We tilt a small drone camera by 80 degrees with a servo. This part takes the drive from the servo's pinion and carries the head's right side. Datum: tilt axis, x outward from the head's middle; mm.

The head's two halves clamp on it between x 8 and 10.2, and have to turn with it without play. The frame's bearing has a 6.1 bore from x 10.45 to 11.8. The pinion has 22 teeth of module 0.5, pressure angle 20°, from x 12 to 14.1; its axis lies 12.5 away. A torsion spring of 0.3 wire, coils 7.1 inside and 7.7 outside, sits about the axis from x 13.05 to 14.8; its inward tang pulls on this part with up to 2.7 N mm. A cover's inner face is at x 14.9.

Torque is 25 N mm. No grease, dust outdoors, 0 to 40 °C. Yearly need: 30,000.

The centre distance settles the teeth: 2 x 12.5 / 0.5 = 50, less 22, leaves 28. On a 7 mm pitch radius, 25 N mm makes a tooth force of 3.6 N, which plastic bears easily. Acetal slides dry in the frame's bearing, and moulding makes gear and trunnion one piece, so nothing between them can slip.

The journal is 6.0 mm, for 0.1 mm of play. Inward of it, a 4.8 mm stub with two flats 3.8 mm apart turns the head; a chamfer leads it in.

The spring needs room beside the teeth, where there is hardly any. So the gear's outer face is sunk to x 13 over a 10 mm circle, and the coils start in that pocket, round a 6.4 mm hub. A slot in the hub takes the tang. A 3.2 mm bore hollows the hub and the outer part of the journal, which keeps the wall there at 1.4 to 1.6 mm. It ends at x 11.2, because under the stub's flats it would leave only 0.3 mm. Left solid, the journal's inner 0.95 mm and the whole stub would be 3.8 to 6 mm across, and could sink out of round or hold voids as they cool. So the stub has a core of its own, 1.6 mm wide from x 8 to 10; that leaves 1.1 mm under each flat and 1.2 mm between the two bores.

The model, in CadQuery:

```python
"""Tilt gear. Gear and right trunnion in one, about the x axis; a slot in its hub takes the spring's tang."""

import math
import cadquery as cq

TILT_Y = -67
TILT_Z = 24.3
HEAD_X = 10.2
MODULE, GEAR_TEETH, PINION_TEETH, GEAR_X = 0.5, 28, 22, (12, 14.1)
BACKLASH = 0.06
JOURNAL_D, STUB_D, STUB_FLATS, STUB_X = 6, 4.8, 3.8, 8
GEAR_HUB_R, GEAR_WEB_X, TRUNNION_END = 3.2, 13, 14.7
BIAS_WIRE = 0.3
BIAS_R = 3.7
BIAS_COILS = 4.5
BIAS_BEND = 1.2
BIAS_LEAVES = 72
SERVO_DROP = 1.7
SERVO_Y, SERVO_Z = TILT_Y + math.sqrt((MODULE * (GEAR_TEETH + PINION_TEETH) / 2) ** 2 - SERVO_DROP**2), TILT_Z - SERVO_DROP


def polar(r, angle):
    return r * math.cos(math.radians(angle)), r * math.sin(math.radians(angle))


def lean(height, angle):
    return abs(height) * math.tan(math.radians(angle))


def across(x):
    """Sketches in (y, z), raised along x."""
    return cq.Workplane("YZ", origin=(x, 0, 0))


def core(x0, x1, d, draft):
    """A hole of diameter d at x1, wider toward x0 by its draft."""
    way = cq.Vector(math.copysign(1, x1 - x0), 0, 0)
    return cq.Workplane(obj=cq.Solid.makeCone(d / 2 + lean(x1 - x0, draft), d / 2, abs(x1 - x0), cq.Vector(x0, 0, 0), way))


def stub(x0, x1):
    """The end of a trunnion, with the two flats that turn the head; about the x axis."""
    flats = across(x0).rect(STUB_FLATS, 2 * STUB_D).extrude(x1 - x0)
    return across(x0).circle(STUB_D / 2).extrude(x1 - x0).intersect(flats)


def gear_outline(plane, teeth, first):
    """Involute teeth of 20 degrees; the first tooth at that angle."""
    pitch, pressure = MODULE * teeth / 2, math.radians(20)
    base, tip, root = pitch * math.cos(pressure), pitch + MODULE, pitch - 1.25 * MODULE
    involute = lambda r: math.tan(math.acos(min(base / r, 1))) - math.acos(min(base / r, 1))
    half = lambda r: math.degrees((math.pi * MODULE / 2 - BACKLASH / 2) / (2 * pitch) + involute(pitch) - involute(r))
    line = plane
    for k in range(teeth):
        at = first + 360 * k / teeth
        up, down = ([polar(r, at + way * half(r)) for r in (root, pitch, tip)] for way in (-1, 1))
        line = line.lineTo(*up[0]) if k else line.moveTo(*up[0])
        line = line.threePointArc(up[1], up[2]).lineTo(*down[2]).threePointArc(down[1], down[0])
    return line.close()


MESH_ANGLE = math.degrees(math.atan2(SERVO_Z - TILT_Z, SERVO_Y - TILT_Y))
# The angle of the spring's tang, which lies along a radius
TANG_ANGLE = BIAS_LEAVES - 360 * BIAS_COILS - math.degrees(math.asin(BIAS_BEND / (BIAS_R - BIAS_BEND)))

gear = gear_outline(across(GEAR_X[0]), GEAR_TEETH, MESH_ANGLE).extrude(GEAR_X[1] - GEAR_X[0])
gear = gear.cut(across(GEAR_WEB_X).circle(10 / 2).extrude(GEAR_X[1] - GEAR_WEB_X))
gear = gear.union(across(GEAR_WEB_X).circle(GEAR_HUB_R).extrude(TRUNNION_END - GEAR_WEB_X))
gear = gear.union(across(HEAD_X + 0.05).circle(JOURNAL_D / 2).extrude(GEAR_X[0] - HEAD_X - 0.05))
gear = gear.union(stub(STUB_X, HEAD_X + 0.05))
gear = gear.faces("<X").edges().chamfer(0.3)
gear = gear.cut(core(TRUNNION_END, HEAD_X + 1, 3.2, 1))
gear = gear.cut(core(STUB_X, HEAD_X - 0.2, 1.6, 1))  # the stub's own core, against sinks and voids

slot = (
    across(GEAR_WEB_X)
    .polyline([(0, -BIAS_WIRE / 2), (GEAR_HUB_R + 1, -BIAS_WIRE / 2), (GEAR_HUB_R + 1, 1.3), (0, 1.3)])
    .close()
    .extrude(TRUNNION_END - GEAR_WEB_X)
    .rotate((0, 0, 0), (1, 0, 0), TANG_ANGLE)
)
gear = gear.cut(slot)

result = gear
```
